A patient holds this handset to start and stop a therapy machine. You design the rear half of its housing; the front half, with display and keys, will follow your outline and is 16 mm high.

Take y from the cord's end and z from the back. The halves meet at z = 14, where a circuit board also rests. Six screws, 2.9 mm with 5.5 mm heads, come from the back through the board into the front half, at (±14, 20), (±15, 94) and (±22, 174). The cord's grommet has an 8 mm neck, centred on the joint at y = 0. The board is up to 56 mm wide between y = 126 and 176, and 42 mm or less below y = 118.

When not in use, the handset hangs in a holder with a clear opening of 64 x 34 mm: the grip slips through and the head stays on top. Keep within 210 x 80 mm. It is wiped daily. 400 a year.

A hand-held shell with rounded edges is a moulding. I choose ABS with a 2.5 mm wall, and a mould that simply opens at the joint.

The holder and the board give the outline. The grip is 48 to 56 mm wide, so it slips through the 64 mm opening; above it the handset widens to about 73 mm and hangs there. The whole is 190 mm long. Sides lean in by 3° towards the back, which releases the shell, and the back edge has a 6 mm radius for the hand.

Six wells take the screws from behind. Each has a floor 2.5 mm thick, whose upper side is at z = 14 and carries the board. The heads sit deep, away from the palm.

A lip 1.2 mm high runs inside the joint and lines up the halves; it is left out at the cord. There, half of an 8 mm hole holds the grommet. The back of the head has a field of 30 x 42 mm, sunk by 0.6 mm.

The part in CadQuery (millimetres):

```python
"""Pendant back."""

import math
import cadquery as cq

WALL = 2.5
LAP = 1.2
LIP_H = 1.2
PORT_D = 10
PENDANT_SIDE = [(24, 0, 16), (28, 95, 80), (37, 122, 50), (35, 190, 18)]
PENDANT_SEAM, PENDANT_EDGE = 14, 6
BACK_FIELD, BACK_FIELD_Y, BACK_FIELD_DEPTH = (30, 42), 158, 0.6  # sunk into the back of its head
PENDANT_BOSSES = [(-14, 20), (14, 20), (-15, 94), (15, 94), (-22, 174), (22, 174)]


def tan(a):
    return math.tan(math.radians(a))


def mirrored(side):
    """The right side of an outline, and then its mirror image."""
    return [*side, *[(-p[0], *p[1:]) for p in reversed(side) if p[0]]]


def screw_wells(top, more=0):
    """Room for the screws' heads, up from z = 0."""
    return (
        cq.Workplane("XY", origin=(0, 0, -1))
        .pushPoints(PENDANT_BOSSES)
        .circle(3.1 + more + (top + 1) * tan(1))
        .extrude(top + 1, taper=1)
    )


def pendant_outline(inset):
    corners = [(cq.Vector(x, y, PENDANT_SEAM), r) for x, y, r in mirrored(PENDANT_SIDE)]
    face = cq.Face.makeFromWires(cq.Wire.makePolygon([p for p, _ in corners], close=True))
    for p, r in corners:
        face = face.fillet2D(r, [v for v in face.Vertices() if (v.Center() - p).Length < 1e-4])
    outline = cq.Workplane(obj=face.outerWire()).toPending()
    return outline.offset2D(-inset) if inset else outline


def pendant_body(inset):
    return (
        pendant_outline(inset)
        .extrude(-(PENDANT_SEAM - inset), taper=3)
        .faces("<Z")
        .edges()
        .fillet(PENDANT_EDGE - inset)
    )


lip = (
    pendant_outline(LAP + 0.1)
    .extrude(LIP_H)
    .cut(pendant_outline(WALL).extrude(LIP_H))
    .cut(cq.Workplane("XY", origin=(0, 0, PENDANT_SEAM)).rect(16, 12).extrude(LIP_H))
)
bosses = screw_wells(PENDANT_SEAM, 1.6).intersect(pendant_body(WALL / 2))
screw_holes = cq.Workplane("XY").pushPoints(PENDANT_BOSSES).circle(3.2 / 2).extrude(PENDANT_SEAM + 1)
back_field = (
    cq.Workplane("XY", origin=(0, BACK_FIELD_Y, 0))
    .placeSketch(cq.Sketch().rect(*BACK_FIELD).vertices().fillet(6))
    .extrude(BACK_FIELD_DEPTH, taper=10)
)
cord_port = (
    cq.Workplane("XZ", origin=(0, 0, PENDANT_SEAM))
    .circle((PORT_D - 2) / 2)
    .extrude(5, both=True)
)

result = (
    pendant_body(0)
    .cut(pendant_body(WALL))
    .union(lip)
    .union(bosses)
    .cut(screw_wells(PENDANT_SEAM - WALL))
    .cut(screw_holes)
    .cut(back_field)
    .cut(cord_port)
)
```
